- Gives a swaying dinosaur tail its upper and lower edge, under foam and skin.
- Datum: the tail's upright pivot axis, at mid-height.
- At the root is an upright ring of 8 mm rod, 64 mm in centre-line radius, 12 mm behind the pivot. This part is fixed inside the ring, at top and bottom.
- The tail's tip, on the centre line, is 595 mm behind the pivot.
- A flat-lying frame, 5 mm thick, crosses this part just inside the tip.
- An upright tie rod crosses it 216 mm behind the pivot and can be joined to it.
- Load: 50 N up or down by a visitor's hand at the tip.
- The tail is swung by a small linkage, so it should be light.
- 100 a year, indoors.

A single rod bent into a hairpin makes both edges and a rounded tip without a joint there. The two legs work as a slim truss: 50 N at the tip, over roots about 115 mm apart, puts some 250 N of push or pull into each.

Buckling decides the thickness. Between the tie rod and the tip 379 mm is free, and a 5 mm steel rod of that length buckles near 440 N. A 4 mm rod would buckle near 180 N.

The rod is S235, bent cold. The tip has a 7.5 mm centre-line radius, 1.5 times the rod, so the end is only 20 mm high and fits a tapering tail. The legs then run straight, at about 5° to the middle, and end 3 mm ahead of the ring's centre plane. They lie against the ring's inside, where they are welded.

The model, in OpenSCAD:

```openscad
// Outer tail loop, drawn lying flat: x runs from the pivot axis to the tip, and y is up in the tail, from mid-height.

$fn = 96;

TAIL_RING_X = 12;
TAIL_RING_R = 64;
TAIL_L = 595;
TAIL_ROD = 5;
HEAVY_ROD = 8;
BITE = 0.02;  // crossing rods sink into each other as they are welded

TAIL_APEX_R = 7.5;

eps = 0.01;

// Slope of a leg that starts at [end_x, y] and runs tangent to the bend.
function lean_at(y, end_x, tip) =
    let (run = tip - TAIL_APEX_R - end_x)
    atan2(y, run) - asin(TAIL_APEX_R / norm([run, y]));

// Height of the leg's end, where it bites into the ring; the slope and height settle together.
function end_height(end_x, tip, y = TAIL_RING_R - 6, steps = 5) =
    steps == 0 ? y :
    let (lean = lean_at(y, end_x, tip))
    end_height(end_x, tip,
        TAIL_RING_R - ((HEAVY_ROD + TAIL_ROD) / 2 - BITE) / cos(lean) + 3 * tan(lean),
        steps - 1);

// A tail loop that lies in the xy plane, with the middle of its bend at tip.
module hairpin(tip, d) {
    end_x = TAIL_RING_X - 3;
    end_y = end_height(end_x, tip);
    lean = lean_at(end_y, end_x, tip);
    run = tip - TAIL_APEX_R - end_x;
    leg = sqrt(run * run + end_y * end_y - TAIL_APEX_R * TAIL_APEX_R);

    union() {
        // straight legs
        for (side = [0, 1])
            mirror([0, side, 0])
                translate([end_x, end_y, 0])
                    rotate([0, 90, -lean])
                        cylinder(d = d, h = leg + eps);

        // bend at the tip
        translate([tip - TAIL_APEX_R, 0, 0])
            rotate([0, 0, lean - 90])
                rotate_extrude(angle = 180 - 2 * lean)
                    translate([TAIL_APEX_R, 0])
                        circle(d = d);
    }
}

hairpin(TAIL_L, TAIL_ROD);
```
